- Closes the underside of a magnetic welding carriage against dust and spatter.
- Datum: steel plate surface, midway between the wheels; x travel, z up, mm.
- Seat: body rim at z 7.5, 210 x 118 outside, with M3 threads at (±101, ±39) and (±30, ±55.3).
- At least 5 mm must stay free above the plate, screw heads included.
- A magnet unit, 97.6 x 50, centred at (7, 20), moves up and down 9 mm through this level. The cover must not divert its field.
- Two screw heads, 5.7 mm across, hang down to z 6.4 at (-89.6, -28) and (-67.6, -28).
- Switch holders are bolted to the body's end faces at x ±105 and reach down to z 6.
- A drive chain runs above, lowest point z 10.6 when tight; its slack may rub.
- Quantity: 1,500 a year.

Ordinary steel sheet beside the poles would draw off some of the magnet's field, so the cover is 304 stainless, which also needs no coating where the chain may rub. It is a flat laser-cut blank, 2 mm thick. That leaves 5.5 mm over the plate and takes the 1.7 mm countersinks of the eight M3 screws, whose heads end flush.

The magnet's opening is 100 x 52, which gives 1.2 mm of play at the ends and 1 mm at the sides. Two 7 mm holes let the hanging screw heads dip into the sheet. The cover is 209.4 mm long, 0.3 short of each end face. Cutting can add 0.1 mm at each end and the screws can set the cover up to 0.2 mm off, so with a gap of only 0.1 it could stand 0.2 mm proud and hold a switch holder off its seat. The shorter length still leaves 0.3 mm of edge beside the end countersinks. Tumbling takes the burr off the edges.

CAD program (build123d, mm):

```python
"""Bottom cover. z = 0 is its underside, 5.5 above the steel plate; x and y are the carriage's."""

from functools import cache
from build123d import *

UP = (0, 0, 1)
DOWN = (0, 0, -1)
SIDES = (-1, 1)
CLEARANCE_HOLE = {3: 3.4, 4: 4.5, 5: 5.5, 6: 6.6, 8: 8.5}
COUNTERSINK = {3: 6.8, 4: 9, 5: 11.2}  # for ISO 10642 heads
CHAIN_PITCH, CHAIN_LINKS, SPROCKET_TEETH = 4.7625, 82, 16  # ANSI No. 15 chain
AXLE_X = (CHAIN_LINKS - SPROCKET_TEETH) * CHAIN_PITCH / 4
BOTTOM_T = 2
BODY_X = 105
BODY_Y = 59
RIB_X = 30
BOTTOM_SCREWS = [(sx * x, sy * y) for x, y in ((101, 39), (RIB_X, 55.3)) for sx in SIDES for sy in SIDES]
WORM_Y = -10
UNDER_COVER_SCREWS = [(-AXLE_X + s * 11, WORM_Y - 18) for s in SIDES]
MAGNET_AT = (7, 20)
YOKE = (96, 50, 12)


def at(point, up=UP, x=None):
    """A place whose z axis points along up."""
    return Location(Plane(origin=point, z_dir=up, x_dir=x))


def outline(points, radius=0):
    """A sketch through corner points; a third number rounds that corner."""
    with BuildSketch() as sketch:
        with BuildLine():
            Polyline(*[p[:2] for p in points], close=True)
        make_face()
        for p in points:
            if r := p[2] if len(p) > 2 else radius:
                fillet(sketch.vertices().sort_by_distance((*p[:2], 0))[0], r)
    return sketch.sketch


def between(x, y, radius=0):
    return outline([(x[0], y[0]), (x[1], y[0]), (x[1], y[1]), (x[0], y[1])], radius)


def along_z(sketch, z0, z1, mode=Mode.ADD):
    extrude(Plane.XY.offset(z0) * sketch, z1 - z0, dir=UP, mode=mode)


def turned(profile, mode=Mode.ADD):
    """Revolves (radius, z) points about z."""
    revolve(Plane.XZ * outline(profile), Axis.Z, mode=mode)


@cache
def hole_tool(profile):
    with BuildPart() as tool:
        turned([(0, 0), *profile, (0, profile[-1][1])] if profile[-1][0] else [(0, 0), *profile])
    return tool.part


def sink(points, out, profile):
    with Locations(*[at(p, out) for p in points]):
        add(hole_tool(tuple(profile)), mode=Mode.SUBTRACT)


def bored(points, out, d, depth, lead=0):
    """Holes with a flat end; out is the way that their mouths face."""
    sink(points, out, ([(d / 2 + lead, 0), (d / 2, -lead)] if lead else [(d / 2, 0)]) + [(d / 2, -depth)])


def countersunk(points, out, size, depth):
    head, hole = COUNTERSINK[size] / 2, CLEARANCE_HOLE[size] / 2
    sink(points, out, [(head, 0), (hole, hole - head), (hole, -depth)])


(x, y), (length, width, _) = MAGNET_AT, YOKE
with BuildPart() as cover:
    along_z(between((-BODY_X + 0.3, BODY_X - 0.3), (-BODY_Y - 0.5, BODY_Y + 0.5), 3), 0, BOTTOM_T)  # stays clear of the switch holders' seats
    along_z(between((x - length / 2 - 2, x + length / 2 + 2), (y - width / 2 - 1, y + width / 2 + 1), 1), 0, BOTTOM_T, Mode.SUBTRACT)
    countersunk([(x, y, 0) for x, y in BOTTOM_SCREWS], DOWN, 3, BOTTOM_T)
    bored([(x, y, 0) for x, y in UNDER_COVER_SCREWS], DOWN, 7, BOTTOM_T)

result = cover.part
```
